- The hand of a robot's wrist: it swings ±125° about the bend axis and carries the last joint. Datum: wrist centre; X toward the tool, Y along the bend axis.
- Right: a driving plate seats at y -86. The bend reducer, 152 across, turns inside the fork there.
- Left: two bearing cartridges, 42 across with 66 mm flanges seated at y 67, each with four M4 on a 55 circle, at x 0 and x 81. Spur gears on them, 90 and 78 over the tips, run in grease from y 76 to 88.
- The arm's knuckle, 84 across, lies between and ends at y 54. Toward the driving plate the arm widens to a drum for the bend reducer, 154 across from y -62 to -36.
- Front: the last reducer seats at x 131; 96 mm pilot, twelve M5 on a 107 circle.
- Load: 100 kg, 405 mm from the centre; peaks of 1,000 N m about Y.
- It hangs 2 m from the shoulder, so mass counts.
- 400 a year.

Each kilogram here costs the shoulder about 20 N m, so the fork is A356, aged to T6 by the foundry. Sand casting with cores forms the gear pocket, the mitre room and the two cheeks in one piece, and it is milled from four sides.

The bend drive enters through the right cheek only. Its ring is bored 155 mm, 1.5 clear of the reducer. Six M10 sit close together in a thick nose, so the peak puts about 7 kN across the outer ones. Their clamping friction carries it: in class 10.9, tightened to about 43 kN each, the six together hold some 1,170 N m at a friction of 0.15. Two 6 mm dowels fix the plate's place. A bridge joins this cheek to the drum for the last reducer.

The left cheek is an oval gear pocket with an 8.5 mm wall, 1.5 mm clear of the gear tips. Both cartridge bores and the pocket floor face the same way, so one clamping holds the gears' centre distance of 81 mm. The pocket has a grease port on each side, one in and one out.

The model, in CadQuery:

```python
"""Wrist fork."""

from math import acos, atan2, cos, degrees, hypot, pi, radians, sin
import cadquery as cq

PITCH = {4: 0.7, 5: 0.8, 10: 1.5}
FINE = {8: 1}
ZERO_PIN = 6
TAP_DRILL = {4: 3.3, 5: 4.2, 10: 8.5}
WAY = {"+X": (1, 0, 0), "-X": (-1, 0, 0), "+Y": (0, 1, 0), "-Y": (0, -1, 0), "+Z": (0, 0, 1), "-Z": (0, 0, -1)}


def face(way, x=0, y=0, z=0):
    """The plane through a point that looks along an axis; its own x is Y on the X faces, and X on the others."""
    return cq.Plane((x, y, z), WAY["+Y" if "X" in way else "+X"], WAY[way])


def polar(r, angle, x=0, y=0):
    return (x + r * cos(radians(angle)), y + r * sin(radians(angle)))


def circle_of(d, count, start=0):
    return [polar(d / 2, start + k * 360 / count) for k in range(count)]


def groups_of(d, middles, count, step):
    return [polar(d / 2, middle + (k - (count - 1) / 2) * step) for middle in middles for k in range(count)]


# holes: plane, spots, m, d, depth, tap; the plane faces the drill
def tapped(plane, spots, m, depth, drilled=0):
    return (plane, spots, m, TAP_DRILL[m], drilled or depth + 3 * PITCH[m], depth)


def port(plane, spots, m, wall):
    """A fine thread for a plug, through a wall."""
    return (plane, spots, m, m - FINE[m], wall, wall)


def zero_hole(plane, depth, spot=(0, 0)):
    """One of a pair of reamed holes that take a setting pin when their joint stands at zero."""
    return plain(plane, [spot], ZERO_PIN, depth)


def plain(plane, spots, d, depth):
    return (plane, spots, 0, d, depth, 0)


def centres(module, teeth_a, teeth_b):
    return module * (teeth_a + teeth_b) / 2


MIDDLE = [(0, 0)]
J6_D, J6_PILOT = 118, 96
J6_CASE_SPOTS = circle_of(107, 12, 15)
GEAR_MODULE, BEND_TEETH, HAND_TEETH = 1.5, 58, 50
CROSS_X = centres(GEAR_MODULE, BEND_TEETH, HAND_TEETH)
CARTRIDGE_D = 42
CARTRIDGE_Y = (30, 73)
CARTRIDGE_SPOTS = circle_of(55, 4, 45)
CHEEK_Y, CHEEK_D, CHEEK_BORE = (-86, -65), 164, 155
LOBE = [(0, 0, 55), (CROSS_X, 0, 49)]
LOBE_Y = (56, 95)
LOBE_FLOOR_Y = 67
LOBE_WALL = 8.5
HAND_X = 131
LOBE_SPOTS = [polar(50.8, a) for a in (100, 180, 260)] + [polar(44.8, a, CROSS_X) for a in (-85, 0, 85)]
PLATE_SPOTS, PLATE_DOWELS, NOSE_Y = groups_of(180, [0], 6, 13), groups_of(170, [0], 2, 86), -53
CHEEK_FACE, HAND_FACE = face("-Y", y=CHEEK_Y[0]), face("+X", HAND_X)
BEND_SEAT_FACE, HAND_SEAT_FACE = face("+Y", y=LOBE_FLOOR_Y), face("+Y", CROSS_X, LOBE_FLOOR_Y)
FORK_SEATS = [  # plane, d, depth
    (CHEEK_FACE, CHEEK_BORE, CHEEK_Y[1] - CHEEK_Y[0] + 4),
    (BEND_SEAT_FACE, CARTRIDGE_D, 14),
    (HAND_SEAT_FACE, CARTRIDGE_D, 40),
    (HAND_FACE, J6_PILOT, 21),
]
FORK_HOLES = [
    tapped(CHEEK_FACE, PLATE_SPOTS, 10, 24.5, 27.5),
    tapped(face("+Y", y=LOBE_Y[1]), LOBE_SPOTS, 4, 10),
    tapped(HAND_FACE, J6_CASE_SPOTS, 5, 13),
    plain(CHEEK_FACE, PLATE_DOWELS, 6, 10),
    tapped(BEND_SEAT_FACE, CARTRIDGE_SPOTS, 4, 7.2, 8.6),
    tapped(HAND_SEAT_FACE, CARTRIDGE_SPOTS, 4, 7.2, 8.6),
]
HAND_COVER, HAND_COVER_CORNER = face("-Z", 83, 12, -32), 4
HAND_PORT_FACE = face("+Z", CROSS_X + 2, 0, 30)
FORK_PORTS = [
    port(face("+Z", CROSS_X / 2, 74, 52.5), MIDDLE, 8, 10),
    port(face("-Z", CROSS_X / 2, 74, -52.5), MIDDLE, 8, 10),
    port(HAND_PORT_FACE, MIDDLE, 8, 10),
]
CHEEK_PORT = port(face("-X", -CHEEK_D / 2, CHEEK_Y[1] - 9), MIDDLE, 8, 5)
HAND_OUTLET = [plain(HAND_COVER, MIDDLE, 12, 14), tapped(HAND_COVER, [(0, -16), (0, 16)], 4, 6.2, 7.5)]
J6_ZERO = 120
zero_y, zero_z = polar(J6_D / 2, J6_ZERO)
FORK_ZEROS = [
    zero_hole(face("+Z", 0, CHEEK_Y[1] - 9, CHEEK_D / 2), 6),
    zero_hole(cq.Plane((HAND_X - 14, zero_y, zero_z), (1, 0, 0), (0, zero_y, zero_z)), 6),
]
SIDE_NOSE = [(70, -38, 24), (73, 0, 30), (70, 38, 24)]
SIDE_DISC = [(0, 0, CHEEK_D / 2), *SIDE_NOSE]


def steps(start, *lands):
    """A stepped outline from start: each land is a diameter and the z where it ends."""
    ends = [start, *(z for _, z in lands)]
    return [(d, z) for (d, _), a, b in zip(lands, ends, ends[1:]) for z in (a, b)]


def belt_points(circles):
    """Where a belt round the circles (x, y, r; anticlockwise) runs on to each, is half way round it, and leaves it."""
    normals = [atan2(b[1] - a[1], b[0] - a[0]) - acos((a[2] - b[2]) / hypot(b[0] - a[0], b[1] - a[1]))
               for a, b in zip(circles, circles[1:] + circles[:1])]
    return [[polar(r, degrees(on + part * ((off - on) % (2 * pi))), x, y) for part in (0, 0.5, 1)]
            for (x, y, r), on, off in zip(circles, normals[-1:] + normals, normals)]


def prism(plane, circles, z0, z1):
    """A belt round circles, extruded from z0 to z1."""
    arcs = belt_points(circles)
    outline = cq.Workplane(plane).workplane(offset=z0).moveTo(*arcs[0][0])
    for (_, middle, off), following in zip(arcs, arcs[1:]):
        outline = outline.threePointArc(middle, off).lineTo(*following[0])
    return outline.threePointArc(*arcs[-1][1:]).close().extrude(z1 - z0)


def rounds(plane, d, z0, z1):
    return cq.Workplane(plane).workplane(offset=z0).circle(d / 2).extrude(z1 - z0)


def spun(plane, profile):
    """A profile of (d, z), revolved about the plane's axis."""
    through_axis = cq.Plane(plane.origin, plane.xDir, -plane.yDir)
    return cq.Workplane(through_axis).polyline([(d / 2, z) for d, z in profile]).close().revolve(360, (0, 0), (0, 1))


def drill(plane, spots, m, d, depth, tap):
    lands = [(width, -end) for width, end in ((m, tap), (d, depth)) if end]
    tool = spun(cq.Plane.XY(), [(0, 0.5), *dict.fromkeys(steps(0.5, *lands)), (0, -depth - 0.3 * d)]).val()
    return cq.Workplane(plane).pushPoints(spots).eachpoint(lambda spot: tool.moved(spot), True)


def bore(plane, d, depth, lead=0.8):
    """A bored seat with its lead-in."""
    return spun(plane, [(0, 0), (d + 2 * lead, 0), (d, -lead), (d, -depth), (0, -depth)])


side, hand = face("+Y"), J6_D

bridge = (
    cq.Workplane("XY", origin=(0, 0, -42))
    .polyline([(80, -82), (93, -82), (126, -50), (126, -30), (96, -20), (80, -40)])
    .close()
    .extrude(84)
    .edges("|Z")
    .fillet(5)
)
hand_pad = (
    cq.Workplane(HAND_COVER)
    .workplane(offset=-24)
    .rect(16, 44)
    .extrude(24)
    .edges("|Z")
    .fillet(HAND_COVER_CORNER)
)

fork = (
    prism(side, SIDE_NOSE, CHEEK_Y[1], NOSE_Y)  # takes the side plate's screws
    .cut(rounds(side, CHEEK_BORE + 4, CHEEK_Y[1], NOSE_Y))
    .union(spun(face("+X"), [(0, 88), (50, 88), (hand - 10, 101), (hand, 106), (hand, HAND_X), (0, HAND_X)]))
    .union(prism(side, SIDE_DISC, CHEEK_Y[0], CHEEK_Y[1]))
    .union(bridge)  # bridge to the cheek
    .union(prism(side, LOBE, LOBE_Y[0], LOBE_Y[1]))
    .union(spun(face("+Y", CROSS_X), [(0, -25.5), (45, -25.5), (51, -22), (51, 26), (58, 44), (58, LOBE_Y[0] + 2), (0, LOBE_Y[0] + 2)]))
    .union(rounds(HAND_PORT_FACE, 16, -10, 0))
    .union(hand_pad)
    .cut(prism(side, [(x, y, r - LOBE_WALL) for x, y, r in LOBE], LOBE_FLOOR_Y, LOBE_Y[1]))
    .cut(rounds(face("+X"), 42, CROSS_X + 4, HAND_X))
    .cut(rounds(face("+Y", CROSS_X), CARTRIDGE_D + 0.6, -20, CARTRIDGE_Y[0] - 1))
)
for seat in FORK_SEATS:
    fork = fork.cut(bore(*seat))
for holes in (*FORK_HOLES, *FORK_PORTS, CHEEK_PORT, *HAND_OUTLET, *FORK_ZEROS):
    fork = fork.cut(drill(*holes))

result = fork
```
